Where an aircraft's tail fin stands on its tail cone, four skin edges meet: two from the fin above, two from the cone below. They need a common backing ahead of the fin's main frame.

Measure aft from the fin's leading edge at this joint, and up from the joint line, which is level. The frame's front face is 282 mm aft; a 34 mm hole goes through the frame, centred 6 mm above the joint line. The fin is about 73 mm thick at its fullest, near 190 mm aft, and comes to a round nose. Above and below the joint the leading edge slopes, by 1.3 mm aft for each millimetre up. Its skins are 0.6 mm thick and lean outboard by 14° above the joint. The cone's skins are 0.9 mm thick and stand upright below it.

The backing is glued to the frame and to all four skins. It passes air load and twist between them; the frame takes the fin's bending. Two per aircraft, 120 a year.

One horizontal plate, centred on the joint line, does the job. It is 6 mm plywood, so each skin gets a lap of 3 mm on its edge.

The skins change direction at the joint, and a laser cuts square edges. I therefore take the outline that fits inside both the fin and the cone, less a glue line. The plate then never pushes a skin outward, and the glue fills what the 14° lean and the sloping leading edge leave. From 100 mm aft that is under 2 mm, but at the plate's front end the cone's skins stand up to 6 mm off its lower edge. The plate's edges must be bedded in gap-filling methacrylate along their whole length, in a thick bead ahead of 100 mm; a thin glue line would leave both of the cone's skins unbacked there, and its inboard skin all the way aft.

It starts 8 mm behind the leading edge, which keeps it out of the tight nose, and ends against the frame's front face at 282 mm. The frame's hole leaves it 10 to 14 mm to be glued to at each side.

The skins work only on its rim, so the middle can go. Two round-ended windows, 70 × 32 and 100 × 44 mm, follow the fin's thickness. A bar stays between them, and about 9 mm of rim is left at the narrowest place beside the larger one. The narrowest rim of all, about 5 mm, is beside the front end of the smaller one.

CAD program (FreeCAD, mm):

```python
"""Front root rib, as on the port side. Y runs aft from the aircraft's nose, with the fin's leading edge at 2733, and X outboard.
The solid's Z is 0 on the joint line, which the constants below put at a height of 594."""

import FreeCAD as App
import Part
from FreeCAD import Vector
from math import atan2, copysign, cos, degrees, hypot, radians, sin, tan

SKIN = 0.6
SHELL = 0.9
BOND = 0.1
PLY = 6
CONTROL_CHORD = 95
CONTROL_R = 11
WEDGE = degrees(atan2(CONTROL_R - SKIN, CONTROL_CHORD))  # half the wedge's angle
CANT = 14
FIN_ROOT, FIN_TIP = ((2733, 594), (3296, 594), 31), ((3221, 957), (3500, 985), 15)  # leading edge, trailing edge, fullness
NOTCH, VENTRAL_TIP = FIN_ROOT[1], ((3350, 322), (3456, 322), 9)  # the upright ventral fin's trailing edge runs straight up to the notch
VENTRAL_RAKE = (VENTRAL_TIP[1][0] - NOTCH[0]) / (NOTCH[1] - VENTRAL_TIP[1][1])
FIN_STUB = ((2717, 582), (NOTCH[0] + VENTRAL_RAKE * (NOTCH[1] - 582), 582), 31)
KEEL_END = 3015
ROOT_RIB_WINDOWS = ((2810, 70, 32), (2950, 100, 44))  # y, length, width


def raised(points):
    """The same curve with one more control point."""
    return [points[0], *[tuple(q + (p - q) * k / len(points) for p, q in zip(a, b)) for k, (a, b) in enumerate(zip(points, points[1:]), 1)], points[-1]]


def inset(points, wall):
    """An aerofoil's control polygon, from the trailing edge over the top and back, moved in by wall."""
    legs, upper, lower = [], points[1:6], points[5:10]
    while len(upper) < 15:  # a thin skin keeps its thickness round the nose
        upper, lower = raised(upper), raised(lower)
    points = [points[0], *upper, *lower[1:], points[-1]]
    for (a, b), (c, d) in zip(points, points[1:]):
        length = hypot(c - a, d - b)
        u, v = (d - b) / length, (a - c) / length
        legs.append((u, v, u * a + v * b + wall))
    moved = []
    for (x, y), (a, b, e), (c, d, f) in zip(points, legs[-1:] + legs, legs):
        cross = a * d - b * c
        moved.append(((e * d - b * f) / cross, (a * f - e * c) / cross) if abs(cross) > 1e-6 else (x + c * wall, y + d * wall))
    return moved + moved[:1]


def aerofoil(points, spans):
    """From its control points: a straight run, two curves that meet at the nose, and a straight run back."""
    nose = len(points) // 2
    edges = [Part.LineSegment(points[0], points[1]).toShape()]
    for side in (points[1:nose + 1], points[nose:-1]):
        curve = Part.BezierCurve()
        curve.setPoles(side)
        length = curve.length()
        # spans of equal length
        stops = [0.0] + [curve.parameterAtDistance(length * k / spans, 0.0) for k in range(1, spans)] + [1.0]
        edges += [curve.toShape(a, b) for a, b in zip(stops, stops[1:])]
    edges.append(Part.LineSegment(points[-2], points[-1]).toShape())
    return Part.Wire(edges)


def even_foil(chord, straight, slope, full, wall, skin):
    """Control points of a symmetric section, measured forward from its trailing edge."""
    rest = chord - straight
    side = [(0, 0), (straight, straight * slope), (straight + 0.2 * rest, (straight + 0.2 * rest) * slope), (straight + 0.65 * rest, full), (chord, 0.55 * full)]
    side = [(s, skin + h) for s, h in side]
    return inset(side + [(chord, 0)] + [(s, -h) for s, h in side[::-1]], wall)


def lean(z):
    """How far the fin stands outboard of the boom's middle."""
    return tan(radians(CANT)) * max(z - NOTCH[1], 0)


def fin_point(y, z):
    return Vector(lean(z), y, z)


FIN_EDGE = (fin_point(*FIN_TIP[1]) - fin_point(*FIN_ROOT[1])).normalize()
FIN_NORMAL = Vector(cos(radians(CANT)), 0, -sin(radians(CANT)))
FIN_AFT = FIN_EDGE.cross(FIN_NORMAL)


def fin_section(root, tip, wall, short):
    """The section that lies short of the tip by so much (None: at the root)."""
    t = 0 if short is None else 1 - short / abs(tip[1][1] - root[1][1])
    nose, edge = (fin_point(*a) + (fin_point(*b) - fin_point(*a)) * t for a, b in zip(root[:2], tip[:2]))
    chord, along = (nose - edge).Length, (nose - edge).normalize()
    slope = tan(radians(WEDGE)) * along.cross(FIN_EDGE).Length
    full = root[2] + (tip[2] - root[2]) * t
    sweep = along.cross((fin_point(*tip[0]) - fin_point(*root[0])).normalize()).Length
    points = even_foil(chord - wall * (1 / sweep - 1), chord * 0.61, slope, full, wall, SKIN if root is FIN_ROOT else SHELL)
    skew = tan(radians(WEDGE)) * FIN_AFT.x
    return aerofoil([edge + along * s + Vector(h / (FIN_NORMAL.x + copysign(1, h) * skew), 0, 0) for s, h in points], 3)


def fin_blade(wall):
    return Part.makeLoft([fin_section(FIN_ROOT, FIN_TIP, wall, short) for short in (FIN_TIP[1][1] - NOTCH[1] + 8, 8)], True, True)


def ventral_blade(wall):
    """Its top end, through the fin's root."""
    return Part.makeLoft([fin_section(FIN_STUB, FIN_ROOT, wall, short) for short in (None, -12)], True, True)


def flat(blade, z):
    """A body's cut at height z, laid on the rib's lower face."""
    cut = Part.makePlane(9000, 9000, Vector(-4500, -4500, z)).common(blade)
    face = max(cut.Faces, key=lambda f: f.Area)
    return face.translated(Vector(0, 0, -PLY / 2 - z))


def slot(y, length, width):
    """A round-ended window along Y, on the rib's lower face."""
    r, z = width / 2, -PLY / 2
    y0, y1 = y - length / 2 + r, y + length / 2 - r
    return Part.Face(Part.Wire([
        Part.LineSegment(Vector(r, y0, z), Vector(r, y1, z)).toShape(),
        Part.Arc(Vector(r, y1, z), Vector(0, y1 + r, z), Vector(-r, y1, z)).toShape(),
        Part.LineSegment(Vector(-r, y1, z), Vector(-r, y0, z)).toShape(),
        Part.Arc(Vector(-r, y0, z), Vector(0, y0 - r, z), Vector(r, y0, z)).toShape(),
    ]))


front = FIN_ROOT[0][0] + 8
back = KEEL_END

piece = Part.makePlane(100, back - front, Vector(-50, front, -PLY / 2))
piece = piece.common(flat(fin_blade(SKIN + BOND), NOTCH[1] + PLY / 2))
piece = piece.common(flat(ventral_blade(SHELL + BOND), NOTCH[1]))
for window in ROOT_RIB_WINDOWS:
    piece = piece.cut(slot(*window))

result = piece.Faces[0].extrude(Vector(0, 0, PLY))
Part.show(result)
```
